We need 40,000 a year of the upright that closes each end of a white headboard's face frame, half for the left and half for the right. It lies on a 12 mm backing board, 602 mm high, whose end is 42.5 mm outboard of the upright's centre line and must not show; horizontal members, standing 16 mm proud of the board, butt against it 44 mm inboard. In rows measured down the centre line from the top, 4.8 mm wood screws arrive from behind, reaching 14 mm past the board at 88, 344 and 536 mm and 13 mm at 56, 216, 376 and 568 mm, where the one at 216 mm may pull with 310 N; on the right only, 6.35 × 25.4 mm dowels at 152 and 472 mm must end below the board's back.

The neighbours give a width of 88 mm: 44 mm to the horizontal members, and 44 mm outboard to cover the board's end by 1.5 mm. I make it 19 mm thick, so it stands 3 mm forward of those members and the step hides small errors at the joint. The longest screw tip ends 5 mm short of the face; its pilot runs 1.5 mm further, which leaves 3.5 mm of wood.

It is MDF, crosscut at 602 mm from a ripped strip with 1 mm eased long edges, drilled from the back and painted. The seven pilots are 3.5 mm across, for the screws to cut their own thread, and 15.5 mm deep, so the face stays whole. The dowel holes are 14.5 mm deep; with the 12 mm board that sinks a 25.4 mm dowel 1.1 mm below the back.

Every hole is on the centre line, so one part serves both ends. On the left, the two dowel holes are simply covered by the board. Screw holding under the 310 N pull is to be tested.

The part in CadQuery (millimetres):

```python
"""Stile. Drilled along its centre line, so it serves either end; z = 0 is its back."""

import cadquery as cq

FRAME_H = 602
STRIP_W = 88  # stiles and rails
STILE_T = 19
EDGE_R = 1  # eased long edges
PILOT_D = 3.5
STILE_PILOT = 15.5
DOWEL_D = 6.35
DOWEL_DEPTH = 14.5
STILE_ROWS = (88, 344, 536)
DOWEL_ROWS = (152, 472)
SPACER_ROW = 56  # top screw, reaching 13 mm past the board
MOUNT_ROWS = (216, 376, 568)  # the other screws that reach 13 mm past the board
STILE_PILOTS = [(0, row) for row in (SPACER_ROW, *STILE_ROWS, *MOUNT_ROWS)]
STILE_DOWELS = [(0, row) for row in DOWEL_ROWS]
FROM_TOP = (True, False, False)  # upright boards are drawn with y running down

stile = (
    cq.Workplane("XY", origin=(0, 0, -STILE_T))
    .box(STRIP_W, FRAME_H, STILE_T, centered=FROM_TOP)
    .edges("|Y")
    .fillet(EDGE_R)
    .faces(">Z")
    .workplane(origin=(0, 0, 0))
    .pushPoints(STILE_PILOTS)
    .hole(PILOT_D, STILE_PILOT)
    .faces(">Z")
    .workplane(origin=(0, 0, 0))
    .pushPoints(STILE_DOWELS)
    .hole(DOWEL_D, DOWEL_DEPTH)
)

result = stile
```
